A scrubbing machine's three disc brushes hang on hexagonal hubs by magnets. The user presses a handle, and this part pushes all three off. Datum: its pivot line; distances run forward.

- Brush centres: ±187 out at 84, and on the centre line at 146. Backs 176 across, tops 12.5 below the pivot. Hubs: 35 hexagon, 8 deep in the brushes.
- Ceiling: 10.5 above the pivot.
- Cover around: its front has two notches of 23 radius, open below, centred ±124 out and 17.5 below the pivot. At the rear it bulges in round two castors: 48 radius, ±61 out at 18.
- Pivot arms: ±180 to 188 out, seats 4.5 below the pivot, from 14 to 40 forward.
- Handle: two 4.2 tapping screws, ±124 out at 231; pressed at 267.
- Return-spring studs M6, which also stop the stroke: ±112 out at 172.
- Water jets fall at 64, at 0 and ±108 out.
- Swing 9° down. Each brush must leave straight, without jamming on its hexagon.
- Up to 200 N by hand against the stop. Constantly wet. 300 a year.

A lever hinged behind the brushes' centres goes down furthest at its front. If it covered a whole brush, it would press only on the front edge and jam the hexagon. So it covers just the rear half of each: its foremost edge then lies along the hub's middle line and pushes on both sides of the hub. Openings of 23 mm radius clear the hubs' corners.

It is 5 mm stainless 304, laser-cut and flat, and rests 3 mm above the brushes. At 9° the outer brushes are driven down by about 10 mm and the middle one by 20.

Two tongues, 34 mm wide at the handle, pass between the brushes. There they narrow to about 24 mm. With 200 N on the handle and the studs at their stop, each neck carries 7.8 N m, or 78 MPa. Two 12 mm holes let the outer jets through; the middle one falls behind the rear edge.

The model, in build123d:

```python
"""Release lever. It covers the rear half of each brush, and so presses on both sides of its hub, along its middle line. Two tongues pass between the brushes and carry the handle. The underside is z = 0 and the front is -y; the pivot line lies at y = -86, z = 9.5."""

from build123d import *

BIG = 2000
CLEAR = {3: 3.4, 4: 4.5, 5: 5.5, 6: 6.6, 8: 9}  # ISO 273 medium
BRUSHES = [(187, -170), (0, -232), (-187, -170)]
LEVER_T = 5
STUD_AT = (112, -258)
LEVER_X = 180
LEVER_HEEL = -100
HUB_ROOM = 23
BRUSH_ROOM = 91
JET_D = 12
HANDLE_SCREW = (124, -317)
HANDLE_TAB = 34
NOZZLES = [(x, -150) for x in (108, 0, -108)]


def both_sides(half):
    """A symmetric outline from its +x half."""
    return [*half, *[(-x, y) for x, y in reversed(half) if x]]


def outline(points, r=0):
    """A flat face through corners, rounded by one radius or by one for each corner."""
    with BuildSketch() as face:
        turns_left = sum(a[0] * b[1] - a[1] * b[0] for a, b in zip(points, [*points[1:], points[0]])) > 0
        Polygon(*(points if turns_left else points[::-1]), align=None)
        for point, radius in zip(points, r if isinstance(r, (list, tuple)) else [r] * len(points)):
            if radius > 0:
                fillet(face.vertices().sort_by_distance(point)[0], radius)
    return face.sketch


def plate(face, t, holes=()):
    """holes: (diameter, centres); none is tapped."""
    with BuildPart() as piece:
        with BuildSketch():
            add(face)
            for d, centres in holes:
                with Locations(*centres):
                    Circle(d / 2, mode=Mode.SUBTRACT)
        extrude(amount=t)
    return piece.part


STUDS = both_sides([STUD_AT])

(x, end), half, (hub_x, outer), middle, back = HANDLE_SCREW, HANDLE_TAB / 2, BRUSHES[0], BRUSHES[1][1], NOZZLES[1][1] - 10
corners = [(78, back), (104, back + 25), (LEVER_X - 30, LEVER_HEEL), (LEVER_X + 22, LEVER_HEEL), (hub_x + 38, outer + 30), (hub_x + 38, outer), (x + half, outer), (x + half, end - 11), (x - half, end - 11), (x - half, middle - 50), (60, middle)]
with BuildSketch() as face:
    add(outline(both_sides(corners)))
    with Locations(*BRUSHES):
        Circle(HUB_ROOM, mode=Mode.SUBTRACT)
    add([Pos(*p) * (Circle(BRUSH_ROOM, mode=Mode.PRIVATE) & Rectangle(BIG, BIG, align=(Align.CENTER, Align.MAX), mode=Mode.PRIVATE)) for p in BRUSHES], mode=Mode.SUBTRACT)
    fillet(face.vertices(), 3)

result = plate(face.sketch, LEVER_T, [(6.2, STUDS), (CLEAR[4], both_sides([HANDLE_SCREW])), (JET_D, [NOZZLES[0], NOZZLES[2]])])
```
